In a powered knee brace, a 06B roller chain joins a 12-tooth sprocket to a 15-tooth one 131.5 mm away. Its lower run goes slack whenever the leg is lifted, and this part must then hold the chain off its surroundings without touching it when it is taut. Measured from the knee sprocket's axis, with the other axis at x = −131.5, the taut run's centre line passes (−86, −20.0) and (−67, −20.6), at level 14. The rollers are 6.35 mm across, and the inner plates stand 5.72 mm apart and are 8.26 mm high. Two round spacers, 8 mm across, stand at (−86, −31.5) and (−67, −31.5) between frame plates at levels 6.5 and 35. The load is the slack chain's weight, under 1 N, with some oil; 40 are needed a year.

The chain has to be carried by its rollers, because plates dragging on an edge would wear it. So the guide is a rib 4.6 mm wide that stands between the inner plates with 0.56 mm free on each side. Its top lies 0.5 mm under the taut rollers, so that it touches only a slack chain. The spacers are only 19 mm apart, so any play in the sleeves lets the rib tilt. Sleeves printed to slip on, with 0.15 mm of play all round, would let its knee end rise by 0.15 + 32 × 0.3/19 = 0.65 mm, into the taut rollers. So they are printed at 7.8 mm and reamed to 8.1, which leaves 0.05 mm all round and a lift of 0.05 + 32 × 0.1/19 = 0.22 mm. The plates reach 0.95 mm below the rollers, so the rib still stands 0.45 mm deep between them.

The rib is 77 mm long, about eight pitches. Each end drops 1 mm over 4 mm, so that a roller runs on without a step.

Two sleeves, 11.5 mm outside and 8.1 mm inside, slip over the spacers. Two of them stop the rib from turning, and no screws are needed. They are 28.2 mm long in a gap of 28.5 mm, and flared at the top so that the spacers drop in easily. The taut chain's plates pass 1.0 and 1.6 mm from them, and the slack chain's 0.5 and 1.1 mm. The spacers' lower screws have 0.25 mm of room all round in their holes, which could tilt the rib again, so they are tightened last, after the countersunk upper ones have centred the spacers.

PA12 slides well on oiled steel, and powder printing makes rib and sleeves in one piece without a mould, which suits forty a year.

The model, in CadQuery:

```python
"""Chain guide. Its sleeves stand on the two rear spacers, between the plates."""

import math
import cadquery as cq

CENTRES = 131.5  # between the two sprockets' axes
DRIVE_TEETH = 12
KNEE_TEETH = 15
PLATE_TOP = 6.5
CHAIN_LEVEL = 14
FORK_LOW = 35
PLAY = 0.3  # between printed pieces
LEAD_IN = 0.4
SPACERS = [(-36, 30), (-86, -31.5), (-67, -31.5)]
SPACER_D = 8
GUIDE_BORE = 8.1  # as reamed; set it to 7.8 for the print file
GUIDE_GAP = 0.5  # under the taut rollers; the rib can tilt up by 0.22
CHAIN_PITCH = 9.525
ROLLER_D = 6.35
GUIDE_WIDTH, GUIDE_SLEEVE_D, GUIDE_ENDS, GUIDE_BACK, GUIDE_LEAD = 4.6, 11.5, (-107, -30), 6.4, (4, 1)


def pitch_radius(teeth):
    return CHAIN_PITCH / 2 / math.sin(math.pi / teeth)


knee, drive = pitch_radius(KNEE_TEETH), pitch_radius(DRIVE_TEETH)
tilt = -math.degrees(math.asin((knee - drive) / CENTRES))
run = cq.Location((0, 0, 0), (0, 0, 1), tilt) * cq.Location((0, -knee, CHAIN_LEVEL))
(first, last), top, (lead, drop) = GUIDE_ENDS, -ROLLER_D / 2 - GUIDE_GAP, GUIDE_LEAD
posts = [(run.inverse * cq.Location((x, y, 0))).toTuple()[0][:2] for x, y in SPACERS[1:]]

rib = (
    cq.Workplane(cq.Plane(run))
    .polyline([
        (first, top - drop),
        (first, -GUIDE_BACK),
        *posts,
        (posts[1][0] + 2 * lead, -GUIDE_BACK),
        (last, -GUIDE_BACK),
        (last, top - drop),
        (last - lead, top),
        (first + lead, top),
    ])
    .close()
    .extrude(GUIDE_WIDTH / 2, both=True)
)
sleeves = (
    cq.Workplane("XY", origin=(0, 0, PLATE_TOP))
    .pushPoints(SPACERS[1:])
    .circle(GUIDE_SLEEVE_D / 2)
    .extrude(FORK_LOW - PLAY - PLATE_TOP)
)
guide = (
    rib.union(sleeves)
    .faces(">Z")
    .workplane(origin=(0, 0, 0))
    .pushPoints(SPACERS[1:])
    .cskHole(GUIDE_BORE, SPACER_D + PLAY + 2 * LEAD_IN, 90)
)

result = guide
```
